This is the driven half of a face ratchet that steps a drum one way, about 500 times a minute, under water in a pool cleaner. Take z = 0 at its toothed face. The driving disc that faces it is 62 mm across, with 24 saw teeth, 1.6 mm high, between radii of 21 and 31 mm. The face they stand on is at z -1.65, and seen from the drum the disc drives this piece counter-clockwise. On the other side is the drum. Its hub, 10.5 mm across at the floor and 10 mm at z 0, passes right through this piece. The drum's open end is at z 7.85 and its floor at z 17.35. Inside are six equal pockets at 13 mm radius, about 6 mm wide, that must carry the torque of up to 0.14 N·m while this piece slides back to let the teeth slip. A coil spring, 20 mm outside and 18.4 mm inside, presses on its back with 0.8 N. Yearly need: 30,000.

The piece has to slip and slide all day in water, so I mould it in acetal. Its teeth copy the driving disc's: 24 of them, 1.6 mm high with backs 5 mm long. That is an 18° slope, which the light spring lets them climb on the return stroke, while the square flanks lock going forward.

Six dogs, 6 mm wide and 3.4 mm thick, slide in the drum's pockets. At 13 mm radius, 0.14 N·m is 11 N in all, about 2 N a dog. They end at z 15.15, 2.2 mm short of the drum's floor, so there is room for the 1.6 mm lift. Six dogs stand 60° apart, exactly four teeth, so the teeth keep their phase whichever way the piece is put in.

A collar 5.5 mm tall guides it on the hub with about 0.75 mm of play and limits the disc's tilt. The spring sits between collar and dogs.

The part in FreeCAD (millimetres):

```python
"""Ratchet gear. The driven half of the ratchet; its dogs slide in the drum. z = 0 is its toothed face."""

import math
import FreeCAD as App
import Part
from FreeCAD import Vector

DRAFT = 0.75
SLOPE = math.tan(math.radians(DRAFT))
DISC_X = 34
DISC_R = 31
DISC_T = 2.5
RATCHET_TEETH, SAW_H, SAW_L, SAW_R = 24, 1.6, 5, 21
CLUTCH_X, CLUTCH_LIFT = DISC_X + DISC_T + SAW_H + 0.05, 2.2
DOGS = 6
DOG_R = 13
DOG_T = 3.4
DOG_W = 6
DRUM_X = 46
DRUM_L = 12
DRUM_WEB = 2.5
DRUM_HUB_D = 10.5
Z_AXIS = Vector(0, 0, 1)


def drafted(rise):
    return abs(rise) * SLOPE


def polar(shape, count, start=0):
    """Copies of a shape, evenly spaced around the z axis."""
    return [shape.rotated(Vector(0, 0, 0), Z_AXIS, start + i * 360 / count) for i in range(count)]


def rounded_rectangle(x, y, z, w, d, r):
    cx, cy = w / 2 - r, d / 2 - r
    corners = ((cx, cy, 0), (-cx, cy, 90), (-cx, -cy, 180), (cx, -cy, 270))
    arcs = [Part.makeCircle(r, Vector(x + dx, y + dy, z), Z_AXIS, a, a + 90) for dx, dy, a in corners]
    edges = []
    for i, arc in enumerate(arcs):
        following = arcs[(i + 1) % 4]
        edges += [arc, Part.makeLine(arc.Vertexes[-1].Point, following.Vertexes[0].Point)]
    return Part.Wire(edges)


def pad(x, y, w, d, z0, z1, r, taper=1):
    """A block that is w by d at z0 and narrows toward z1 by the draft (taper -1: it widens)."""
    ends = []
    for z, less in ((z0, 0), (z1, taper * drafted(z1 - z0))):
        ends.append(rounded_rectangle(x, y, z, w - 2 * less, d - 2 * less, max(r - less, 0.3)))
    return Part.makeLoft(ends, True, True)


def peg(x, y, d, z0, z1, taper=1):
    """A round boss or hole that is d across at z0 and narrows toward z1 by the draft."""
    return Part.makeCone(d / 2, d / 2 - taper * drafted(z1 - z0), z1 - z0, Vector(x, y, z0))


def ratchet_face(way):
    """A slotted disc with saw teeth on its face at z = 0; they point along z (way 1) or against it (way -1)."""
    profile = Part.makePolygon([
        Vector(SAW_R, -way * 0.02, 0),
        Vector(SAW_R, -way * 0.02, way * SAW_H),
        Vector(SAW_R, -way * SAW_L, 0),
        Vector(SAW_R, -way * 0.02, 0),
    ])
    tooth = Part.Face(profile).extrude(Vector(DISC_R - SAW_R - 0.3, 0, 0))

    disc = Part.makeCylinder(DISC_R, DISC_T, Vector(0, 0, min(0, -way * DISC_T)))
    face = disc.multiFuse(polar(tooth, RATCHET_TEETH)).removeSplitter()

    slot_x = (SAW_R + DISC_R) / 2 + 0.3
    slot_r = 1.4 / 2
    half = (DISC_R - SAW_R - 3.5) / 2 - slot_r
    outline = Part.Wire([
        Part.makeLine(Vector(slot_x - half, -slot_r, -DISC_T), Vector(slot_x + half, -slot_r, -DISC_T)),
        Part.makeCircle(slot_r, Vector(slot_x + half, 0, -DISC_T), Z_AXIS, -90, 90),
        Part.makeLine(Vector(slot_x + half, slot_r, -DISC_T), Vector(slot_x - half, slot_r, -DISC_T)),
        Part.makeCircle(slot_r, Vector(slot_x - half, 0, -DISC_T), Z_AXIS, 90, 270),
    ])
    slot = Part.Face(outline).extrude(Vector(0, 0, 2 * DISC_T))
    return face.cut(polar(slot, RATCHET_TEETH, way * 2.8))


reach = DRUM_X + DRUM_L - DRUM_WEB - CLUTCH_LIFT - CLUTCH_X
dog = pad(DOG_R, 0, DOG_T, DOG_W, DISC_T, reach, r=0.8)
dog = dog.makeChamfer(0.5, [e for e in dog.Edges if e.CenterOfMass.z > reach - 0.01])

hub = peg(0, 0, DRUM_HUB_D + 4.2, DISC_T, DISC_T + 5.5)
gear = ratchet_face(-1).multiFuse([hub] + polar(dog, DOGS)).removeSplitter()
gear = gear.cut(peg(0, 0, DRUM_HUB_D + 0.3, 0, DISC_T + 5.5, taper=-1))

result = gear
Part.show(result)
```
